Each drive wheel of a floor grinder can turn freely on its 25 mm shaft, on two 6005 bearings whose facing sides are 28 mm apart. An M8 screw in the shaft's end clamps both inner rings, with up to 17 kN, and something must carry that force from one ring to the other. The wheel's own shoulders hold the outer rings at the same 28 mm, its bore between them is 40 mm, and the inner rings' shoulders are 32 mm across. Some water may get in. 600 a year.

Length is what matters: if this sleeve is shorter than the wheel's shoulder, tightening the screw loads the balls sideways. So it is turned from bar, parted off and faced, with both ends square. The shoulder's own nominal 28 mm would leave nothing for tolerances: a sleeve slightly under it would be too short. This one is drawn 28.075 mm long and faced to between 28.05 and 28.10 mm, and the wheel's designer is asked to keep the shoulder to 28.05 mm at most. The first bearing is pressed in against its shoulder. The second is pressed by both its rings at once, with the first one's inner ring supported, and only until it meets the sleeve: forced on to its own shoulder, it would load the balls the other way.

The outside is 30 mm. That stays on the inner rings, whose shoulders are 32 mm across, and clear of the seals and the turning wheel. The bore is 25.2 mm, so it slides over the shaft with 0.2 mm of play and sits at most 0.1 mm off centre, still within the shoulders.

That leaves a 2.4 mm wall. Small chamfers keep burrs off the bearing faces and leave 121 mm² of flat at each end, which 17 kN presses with 140 MPa. Free-cutting steel takes this and turns quickly. Blackening gives it some protection against rust.

The part in build123d (millimetres):

```python
"""Wheel spacer."""

import math
from collections import namedtuple
from build123d import *

CUT = Mode.SUBTRACT
X = Vector(1, 0, 0)
Y = Vector(0, 1, 0)
Round = namedtuple("Round", "outside inside edge", defaults=((), 0.5))  # a turned piece: steps of (diameter, from z, to z) and its chamfer


def facing(point, way, x=None):
    """The place of a part whose z points along way."""
    way = Vector(way).normalized()
    return Location(Plane(origin=point, z_dir=way, x_dir=x or (Y if abs(way.X) > 0.9 else (X - way * way.X))))


WHEEL_SPACER = Round([(30, 16, 44.075)], [(25.2, 16, 44.075)])  # faced to a length of 28.05 to 28.10, never shorter than the wheel's shoulder


def outline(points, plane=Plane.XY):
    """A face inside these corners; a third number rounds its corner."""
    face = Face(Wire.make_polygon([p[:2] for p in points]))
    for x, y, radius in (p for p in points if len(p) > 2):
        face = face.fillet_2d(radius, [face.vertices().sort_by_distance((x, y, 0))[0]])
    return plane * face


def spun(points, mode=Mode.ADD):
    revolve(outline(points, Plane.XZ), Axis.Z, mode=mode)


def drill(holes):
    """Threads stand at their major diameter; a blind one runs on three pitches at the tap drill's size, to its point."""
    tools = []
    for h in holes:
        r, core = h.d / 2, (h.d - (h.pitch or 0)) / 2
        if h.kind == "blind":
            shape = [(0, -1), (r, -1), (r, h.depth), (core, h.depth), (core, h.depth + 3 * h.pitch), (0, h.depth + 3 * h.pitch + core / math.tan(math.radians(70)))]
            tools.append(facing(h.at, h.along) * Solid.revolve(outline(shape, Plane.XZ), 360, Axis.Z))
        else:
            tools.append(Solid.make_cylinder(r, h.depth + 0.5 + 0.5 * (h.kind != "flat"), Plane(origin=h.at - h.along * 0.5, z_dir=h.along)))
    add(tools, mode=CUT)


def contour(steps, edge, sign=1, open_ends=(True, True)):
    """Points (radius, z) up a run of steps, with a chamfer on each proud corner but those of grooves. sign is -1 in a bore."""
    points, around = [], [None, *steps, None]
    groove = lambda k: 0 < k < len(steps) - 1 and sign > 0 and steps[k][0] < min(steps[k - 1][0], steps[k + 1][0])
    for k, (d, z0, z1) in enumerate(steps):
        for z, way, other, free in ((z0, 1, around[k], open_ends[0]), (z1, -1, around[k + 2], open_ends[1])):
            proud = free if other is None else sign * (d - other[0]) > 3 * edge and not groove(k - way)
            points += [(d / 2 - sign * edge, z), (d / 2, z + way * edge)][::way] if proud else [(d / 2, z)]
    return points


def turn(piece):
    """Revolves a Round."""
    low, high = piece.outside[0][1], piece.outside[-1][2]
    inside = contour(piece.inside, piece.edge, -1, (piece.inside[0][1] == low, piece.inside[-1][2] == high)) if piece.inside else []
    if not inside or inside[0][1] > low:
        inside = [(0, low), (0, inside[0][1]), *inside] if inside else [(0, low)]
    if inside[-1][1] < high:
        inside += [(0, inside[-1][1])] * (inside[-1][0] > 0) + [(0, high)]
    spun(contour(piece.outside, piece.edge) + inside[::-1])


piece = WHEEL_SPACER
holes = ()

with BuildPart() as part:
    turn(piece)
    if holes:
        drill(holes)

result = part.part
```
